Under a robot arm's elbow, this part carries a hollow post that rises through the link. Datums are the link's flat underside and the elbow axis, with x pointing away from the shoulder. The link is 160 mm wide there, but offers solid metal only between radii of 58 and 80 mm, from -100° to +100° about x. The post has a 34 mm spigot, 3 mm long, a 70 mm flange level with the underside, six 5.5 mm holes on a 58 mm circle and a 26 mm bore. A belt pulls it sideways with up to 1.77 kN, 97 mm above the datum, in changing directions, with 54 N m of torque. A 4 mm lead and a 4 mm tube come down about 50 mm on the shoulder side and must pass under the flange into the bore, enclosed from below. Make 20 a year.

A round flange 150 mm across and 20 mm thick, turned from aluminium 6061-T6, stays within the link's width. A blind 34 mm bore centres the post and leaves a 4 mm floor that closes the bottom.

Metal to screw into exists only on the outer arc, so five M5 screws stand at 68 mm radius, every 50° from -100° to +100°. The belt's tipping moment is 1.77 kN x 97 mm = 172 N m. Pulling away from the shoulder, it tips the base about the inner screws and puts about 1.1 kN on the outermost one, which an M5 takes easily. Two 6 mm dowels at ±75° fix the position.

The lead and tube pass through a slot 16 mm wide and 16 mm deep, milled from the centre to 68 mm on the shoulder side. It stops short of the rim, so 7 mm of wall stays and the slot is closed all round. The post's six M5 threads lie clear of it.

The part in CadQuery (millimetres):

```python
"""Post base. z = 0 is its bottom face; its top face, at z = 20, meets the link's underside."""

import math
import cadquery as cq


def circle(count, diameter, first=0, centre=(0, 0)):
    """Points evenly spaced on a bolt circle."""
    return [polar(diameter / 2, first + 360 * k / count, centre) for k in range(count)]


def polar(radius, angle, centre=(0, 0)):
    return centre[0] + radius * math.cos(math.radians(angle)), centre[1] + radius * math.sin(math.radians(angle))


LEAD_IN = 0.5
PITCH = {3: 0.5, 4: 0.7, 5: 0.8, 6: 1, 8: 1.25, 10: 1.5, 16: 2}
TAP_DRILL = {3: 2.5, 4: 3.3, 5: 4.2, 6: 5, 8: 6.8, 10: 8.5, 16: 14}
CLEARANCE = {3: 3.4, 4: 4.5, 5: 5.5, 6: 6.6, 8: 9, 10: 11}
COUNTERBORE = {3: 6, 4: 7.5, 5: 9.5, 6: 10.5, 8: 14, 10: 17}
SINK = {3: 3.5, 4: 4.5, 5: 5.5, 6: 6.5, 8: 8.5, 10: 10.5}
DRILL_POINT = 140
POST_BASE_D = 150
POST_BASE_T = 20
POST_BASE_FLOOR = 4
POST_PILOT = 34
POST_BASE_SCREWS, POST_BASE_DOWELS = [polar(68, a) for a in (-100, -50, 0, 50, 100)], [polar(68, a) for a in (-75, 75)]
POST_FOOT_SCREWS = circle(6, 58, 30)


def sink(spots, *section):
    """Round cutters through (radius, depth) corners, down from the top face at each spot."""
    corners = [(0, 0)] + [(r, -depth) for r, depth in section]
    tool = cq.Workplane("XZ").polyline(corners).close().revolve(360, (0, 0, 0), (0, 1, 0)).val()
    return (
        cq.Workplane("XY", origin=(0, 0, POST_BASE_T))
        .pushPoints(spots)
        .eachpoint(lambda loc: tool.moved(loc))
    )


def point(diameter, depth):
    return (diameter / 2, depth), (0, depth + diameter / 2 / math.tan(math.radians(DRILL_POINT / 2)))


def tap(spots, size, depth):
    """A blind thread, drilled two pitches deeper."""
    return sink(spots, (size / 2, 0), (size / 2, depth), (TAP_DRILL[size] / 2, depth), *point(TAP_DRILL[size], depth + 2 * PITCH[size]))


def ream(spots, size, depth):
    return sink(spots, (size / 2, 0), (size / 2, depth), (size / 2 - 0.1, depth), *point(size - 0.2, depth + 0.6))


part = (
    cq.Workplane("XY")
    .circle(POST_BASE_D / 2)
    .extrude(POST_BASE_T)
    .faces("<Z")
    .edges()
    .chamfer(2)
    .faces(">Z")
    .workplane(origin=(0, 0, POST_BASE_T))
    .hole(POST_PILOT, POST_BASE_T - POST_BASE_FLOOR)
    .faces(">Z")
    .edges()
    .chamfer(LEAD_IN)
)

# cable way under the post
cable_way = (
    cq.Workplane("XY", origin=(-34, 0, POST_BASE_FLOOR))
    .rect(68, 16)
    .extrude(POST_BASE_T - POST_BASE_FLOOR)
    .edges("|Z")
    .fillet(7)
)
part = part.cut(cable_way)

part = part.cut(tap(POST_FOOT_SCREWS, 5, 11))

# base screws, counterbored from below
base_screws = cq.Workplane("XY").pushPoints(POST_BASE_SCREWS)
part = part.cut(base_screws.circle(CLEARANCE[5] / 2).extrude(POST_BASE_T))
part = part.cut(base_screws.circle(COUNTERBORE[5] / 2).extrude(SINK[5]))

part = part.cut(ream(POST_BASE_DOWELS, 6, 6))

result = part
```
